The lower shelf of a small wooden toy vehicle ties two side panels together, carries the motor's mounting plate and anchors the front panel. Measured forward from the rear axle, the sides stand 35 mm apart and have slots of 8 x 2.46 mm at -6 and 44.5 mm. The mounting plate, 2.5 mm thick, has 10.1 mm tabs at -2 and 20.6 mm, centred 10.65 mm right of the middle. The front panel is 2.5 mm thick with its rear face at 57 mm; it drops in from above, and its foot has a central opening 20 mm wide that rests on this shelf. A hand on the roof pulls that foot forward with up to 23 N on each side of the opening. A drum of 25 mm radius turns ahead, its axis at 89.5 mm and 15 mm above the shelf's mid-plane. Indoor use, assembly by a child without glue, 20,000 a year.

The shelf must hold the front panel's foot against 46 N with no glue and no screw. I laser cut it from 2.5 mm plywood, since every joint is a flat outline and no tool is needed.

At the front the shelf narrows to a neck 20 mm wide and 2.46 mm long, which the panel straddles with a light pinch. Ahead of it a head 35 mm wide and 6 mm deep stands in front of the panel's two legs. Each 7.5 mm overhang takes half the pull: 23 N x 3.75 mm on a section of 15 mm³ is about 6 MPa. The head's upper edge stays 2.7 mm from the drum, and its front corners are rounded to 2 mm.

Four side tabs are 8.1 mm wide for the 8 mm slots. Two L-shaped slits in each let it spring. The motor plate's slots are 10 x 2.46 mm, slightly under sheet and tab, so the plate stands by itself during assembly.

The part in FreeCAD (millimetres):

```python
"""Floor."""

import FreeCAD as App
import Part
from FreeCAD import Vector

PLY = 2.5  # the batch's measured thickness, which every slot follows
GRIP = 0.1  # a tab is this much wider than its slot or notch; the kerf is set for it on a test comb
SLOT = PLY - 0.04  # a slot is a little narrower than the sheet
LEAD_IN = 0.3
TAB = 8  # split tab for the sides' slots
SLIT = 0.3  # relief slits let tabs and notches yield
SPLIT_PITCH, SPLIT_ROOT, SPLIT_HOOK = 2.8, 2, 1.8  # the two L-shaped slits of a split tab
BODY_WIDTH = 40
INNER_WIDTH = BODY_WIDTH - 2 * PLY
NOSE_X = 59.5
CORNER = 2
SHELF_TAB_X = (-6, 44.5)  # the rear pair is behind the wheels
SHELF_REAR_X, SHELF_FRONT_X = -15, NOSE_X - PLY
LAP_WIDTH, LAP_HEAD = 20, 6  # the front panel straddles a neck of the floor, whose head holds its foot against the drum's moment
CHEEK_TAB_X = (-2, 20.6)
CHEEK_TAB = 10
BOX_WIDTH = 18.8


def spot(x, y, angle):
    return App.Placement(Vector(x, y, 0), App.Rotation(Vector(0, 0, 1), angle))


def both_ends(length, across=(0,)):
    """Places at the two ends of a strip along Y, facing outward."""
    return [spot(x, side * length / 2, side * 90) for x in across for side in (-1, 1)]


def strip(x, length, width):
    """A piece of the sheet along +X from x, centred on the X axis."""
    return Part.makeBox(length, width, PLY, Vector(x, -width / 2, 0))


def cutout(points):
    """A piece of the sheet with the given outline."""
    corners = [Vector(x, y, 0) for x, y in points]
    return Part.Face(Part.makePolygon(corners + corners[:1])).extrude(Vector(0, 0, PLY))


def tab(width):
    """A tab along +X from a shoulder at the origin, with lead-in corners."""
    half = (width + GRIP) / 2
    return cutout([
        (0, -half),
        (PLY - LEAD_IN, -half),
        (PLY, -half + LEAD_IN),
        (PLY, half - LEAD_IN),
        (PLY - LEAD_IN, half),
        (0, half),
    ])


def tab_slits():
    """The two L-shaped slits that make a tab springy."""
    y = SPLIT_PITCH / 2 - SLIT / 2
    slit = cutout([
        (-SPLIT_ROOT, y),
        (PLY, y),
        (PLY, y + SLIT),
        (-SPLIT_ROOT + SLIT, y + SLIT),
        (-SPLIT_ROOT + SLIT, y + SPLIT_HOOK),
        (-SPLIT_ROOT, y + SPLIT_HOOK),
    ])
    return [slit, slit.mirror(Vector(0, 0, 0), Vector(0, 1, 0))]


def shelf():
    """The shelf behind its neck: four split tabs and the slots for the motor's mounting plate."""
    body = strip(SHELF_REAR_X, SHELF_FRONT_X - SHELF_REAR_X, INNER_WIDTH)
    tabs, slots = [], []
    for place in both_ends(INNER_WIDTH, SHELF_TAB_X):
        tabs.append(tab(TAB).transformed(place.toMatrix()))
        slots += [slit.transformed(place.toMatrix()) for slit in tab_slits()]
    for x in CHEEK_TAB_X:
        corner = Vector(x - CHEEK_TAB / 2, -(BOX_WIDTH + PLY) / 2 - SLOT / 2, 0)
        slots.append(Part.makeBox(CHEEK_TAB, SLOT, PLY, corner))
    return body.multiFuse(tabs).removeSplitter().cut(slots)


neck = strip(SHELF_FRONT_X, SLOT, LAP_WIDTH)
head = strip(SHELF_FRONT_X + SLOT, LAP_HEAD, INNER_WIDTH)
front_x = SHELF_FRONT_X + SLOT + LAP_HEAD
head = head.makeFillet(CORNER, [
    e for e in head.Edges
    if abs(e.CenterOfMass.x - front_x) < 1e-4 and abs(e.CenterOfMass.z - PLY / 2) < 1e-4
])
floor = shelf().multiFuse([neck, head]).removeSplitter()

result = floor
Part.show(result)
```
